The left half of a 65 kg robot's contact ring must move 3 mm in any level direction to trip switches; 2,000 a year. From the floor under the robot's middle (x rearward, y right, z up), it floats 4 mm round 8 mm post necks at (-186, -154) and (76, -204), between washers at z 59 and 62.3, and springs of 8 mm diameter at z 54 push it outward at (-215, -116) to the front, (38, -224) to the side and (142, -188) to the rear. Under each spring a switch roller at z 45 stands 0.5 mm clear of it and trips after 1.9 mm of travel; a steel stop on either side, 11 to 19 mm from the spring's middle and up to z 51, ends the travel at 3 mm. Steel straps below z 59 join it to the other half through M3 threads at x ±231, y -22 and -34; the covers above begin at z 63.5 as an oval of exponent 2.7 with half axes 243 and 233, the emergency stop's head over the tail reaches x 247, and the base plate inside reaches 242 and 232 at z 36 to 40.

The ring has to touch first, also when it is pushed in. I give it half axes of 250 and 240 mm, 7 mm outside the covers, so that it still leads by 4 mm after its 3 mm of travel. The emergency stop's head is the exception: the ring leads it by only 3 mm, and is level with it at the end of its travel. The switches trip 1.1 mm before that, but level is not first: the stop must be changed for one whose head stands 1 mm lower, at x 246, so that the pushed-in ring at x 247 still leads it by 1 mm. It runs from z 30, which hides the base plate's edge, to z 62.

ABS, injection moulded, takes the knocks and carries all the fittings in one piece. The widest line at z 54 is where the mould parts, and the outside falls away above and below it.

Two lugs, 3 mm thick between z 59 and 62, slide between the washers with 0.3 mm of play. Their holes are 16 mm: the 8 mm neck plus 4 mm all round.

At each spring a pad 38 mm wide hangs down to z 42, so that spring and roller meet the same face. A rib braces it against the outer wall, and two small ribs keep the spring's end in place. Lugs at nose and tail lie on the steel straps.

The model, in FreeCAD:

```python
"""Left bumper."""

import math
import FreeCAD as App
import Part
from FreeCAD import Vector

FAR = 600  # longer than any piece is wide
WALL = 3  # mouldings
THIN_WALL = 2.5  # small mouldings
SEAM = 0.5  # gap between two covers
CLEAR = {2: 2.4, 3: 3.4, 4: 4.5, 5: 5.5, 6: 6.6}  # clearance holes, ISO 273
BASE_HALF = (250, 240)  # half length, half width
BASE_FULL = 2.7  # 2 is an ellipse, more is squarer
BUMPER_Z, BUMPER_WIDEST, BUMPER_TOP = 30, 54, 62
BUMPER_SKIRT = ((BUMPER_Z, 3), (33, 1.9), (40, 1), (BUMPER_WIDEST, 0))
BUMPER_BEVEL = ((BUMPER_WIDEST, 0), (58.5, 2.2), (BUMPER_TOP, 7))
BUMPER_ROOM = ((BUMPER_Z - 1, 4.3), (55, 4.7), (BUMPER_TOP - WALL, 8))
BUMPER_FLANGE = 14
BUMPER_FLOAT = 4
SPLICE = (14, 80)
SPLICE_X = 226
SPLICE_SCREWS = ((231, 22), (231, 34))
BUMPER_POSTS = ((-186, 154), (76, 204))  # and mirrored
BUMPER_PADS = {"front": (-215, 116, 180), "side": (38, 224, 90), "rear": (142, 188, 0)}  # x, y and the way it looks, where a spring and a switch meet it; and mirrored
PAD_W, PAD_Z, PAD_DRAFT, BUMPER_LUG_R = 38, 42, 0.6, 15
BUMPER_SPRING_Z = 54  # over the switch
BUMPER_SPRING = {"wire": 0.8, "outer": 8, "active_coils": 12, "free_length": 41, "fitted_length": 34}
BUMPER_NECK_D = 8
RIB_T = 1.6


def sin(degrees):
    return math.sin(math.radians(degrees))


def cos(degrees):
    return math.cos(math.radians(degrees))


def tan(degrees):
    return math.tan(math.radians(degrees))


def spline(points, first, last):
    """A cubic spline through the points, one unit of parameter apart, with the given end derivatives."""
    n = len(points) - 1
    slopes = [first] + [Vector() for _ in range(n - 1)] + [last]
    for _ in range(50):  # relax until the curvature is continuous
        for k in range(1, n):
            slopes[k] = ((points[k + 1] - points[k - 1]) * 3 - slopes[k - 1] - slopes[k + 1]) * 0.25
    third = 1 / 3
    poles = [points[0], points[0] + first * third]
    for k in range(1, n):
        poles.append((points[k] + slopes[k] * third) * 2 - (points[k + 1] - slopes[k + 1] * third))
    poles += [points[n] - last * third, points[n]]
    curve = Part.BSplineCurve()
    curve.buildFromPolesMultsKnots(poles, [4] + [1] * (n - 1) + [4], [float(k) for k in range(n + 1)], False, 3)
    return curve.toShape()


def base_oval(z, inset):
    """A full oval across the robot, at one height."""
    steps = 18
    length, half = BASE_HALF[0] - inset, BASE_HALF[1] - inset
    points = []
    for k in range(steps + 1):
        c, s = cos(180 * k / steps), abs(sin(180 * k / steps))
        r = (abs(c) ** BASE_FULL + s**BASE_FULL) ** (-1 / BASE_FULL)
        points.append(Vector(r * c * length, r * s * half, z))
    ways = [Vector(0, way * half * math.pi / steps, 0) for way in (1, -1)]
    side = spline(points, *ways)
    return Part.Wire([side, side.mirror(Vector(0, 0, 0), Vector(0, 1, 0))])


def loft(rows, ruled=False):
    return Part.makeLoft([base_oval(*row) for row in rows], True, ruled, False, 8)


def pad_places():
    """Frames at the pads of the +y half; their x points out, at the pad."""
    return [App.Placement(Vector(x, y, 0), App.Rotation(Vector(0, 0, 1), way)) for x, y, way in BUMPER_PADS.values()]


def bumper_form(depth):
    if depth:
        return loft([(BUMPER_Z - 1, 3.2), (55, 3), (BUMPER_TOP, 9)], ruled=True)
    return loft(BUMPER_SKIRT).fuse(loft(BUMPER_BEVEL))


def rounded_plate(x, y, length, width, z):
    """A plate with round corners, from x on and centred on y."""
    plate = Part.makeBox(length, width, WALL, Vector(x, y - width / 2, z))
    return plate.makeFillet(3, [e for e in plate.Edges if e.BoundBox.ZLength > WALL / 2])


def slot(x, y, z):
    """A lug from a post outwards."""
    near = Vector(x, y, z)
    along = Vector(0.2 * x, 0.2 * y, 0)
    far = near + along
    out = along * (BUMPER_LUG_R / along.Length)
    across = Vector(-out.y, out.x, 0)
    outline = [
        Part.LineSegment(near + across, far + across),
        Part.Arc(far + across, far + out, far - across),
        Part.LineSegment(far - across, near - across),
        Part.Arc(near - across, near - out, near + across),
    ]
    return Part.Face(Part.Wire([g.toShape() for g in outline])).extrude(Vector(0, 0, WALL))


def drafted_rib(x, y, length, width, bottom, top):
    """A rib from x on and centred on y, that gets thinner downwards."""
    wires = []
    for z in (bottom, top):
        inset = (top - z) * tan(PAD_DRAFT)
        x0, x1 = x + inset, x + length - inset
        y0, y1 = y - width / 2 + inset, y + width / 2 - inset
        wires.append(Part.makePolygon([Vector(x0, y0, z), Vector(x1, y0, z), Vector(x1, y1, z), Vector(x0, y1, z), Vector(x0, y0, z)]))
    return Part.makeLoft(wires, True, True)


def bumper_half():
    """The +y half of the ring."""
    under = BUMPER_TOP - WALL
    plates, holes, ribs = [], [], []
    for x, y in BUMPER_POSTS:  # lugs that float round the posts' necks
        plates.append(slot(x, y, under))
        holes.append(Part.makeCylinder(BUMPER_NECK_D / 2 + BUMPER_FLOAT, WALL + 2, Vector(x, y, under - 1)))
    for place in pad_places():  # roofs over the pads
        plates.append(rounded_plate(-6, 0, 60, PAD_W + 2, under).transformed(place.toMatrix()))
    (_, near), (_, far) = SPLICE_SCREWS
    for end in (-1, 1):  # lugs for the splices
        plates.append(rounded_plate(min(end * SPLICE_X, end * (SPLICE_X + 30)), (near + far) / 2, 30, SPLICE[1] - near - far, under))
        for x, y in SPLICE_SCREWS:
            holes.append(Part.makeCylinder(CLEAR[3] / 2, WALL + 2, Vector(end * x, y, under - 1)))

    cradle_y = (BUMPER_SPRING["outer"] + RIB_T + 0.6) / 2
    cradle_z = BUMPER_SPRING_Z - BUMPER_SPRING["outer"] / 2
    for place in pad_places():
        pad = [
            drafted_rib(-(under - BUMPER_SPRING_Z) * tan(PAD_DRAFT), 0, THIN_WALL, PAD_W, PAD_Z, under),
            drafted_rib(1, 0, 50, RIB_T + 0.4, PAD_Z, under),  # brace to the skirt
        ]
        for side in (-1, 1):  # cradles for the springs' ends
            pad.append(drafted_rib(-4, side * cradle_y, 5, RIB_T, cradle_z, under))
        ribs += [rib.transformed(place.toMatrix()) for rib in pad]

    inner = plates[0].multiFuse(plates[1:])
    for hole in holes:
        inner = inner.cut(hole)
    inner = inner.multiFuse(ribs).removeSplitter()
    inner = inner.common(bumper_form(WALL))

    bumper = bumper_form(0)
    bumper = bumper.cut(loft(BUMPER_ROOM, ruled=True))
    bumper = bumper.cut(Part.Face(base_oval(BUMPER_WIDEST, BUMPER_FLANGE)).extrude(Vector(0, 0, BUMPER_Z)))
    bumper = bumper.fuse(inner)

    # the ends have draft both ways from the parting
    lean = SEAM / 2 + BUMPER_Z * tan(PAD_DRAFT)
    low, high = BUMPER_WIDEST - BUMPER_Z, BUMPER_WIDEST + BUMPER_Z
    outline = [(SEAM / 2, BUMPER_WIDEST), (lean, low), (FAR, low), (FAR, high), (lean, high), (SEAM / 2, BUMPER_WIDEST)]
    profile = Part.Face(Part.makePolygon([Vector(-FAR, y, z) for y, z in outline]))
    return bumper.common(profile.extrude(Vector(2 * FAR, 0, 0))).removeSplitter()


result = bumper_half().mirror(Vector(0, 0, 0), Vector(0, 1, 0))
Part.show(result)
```
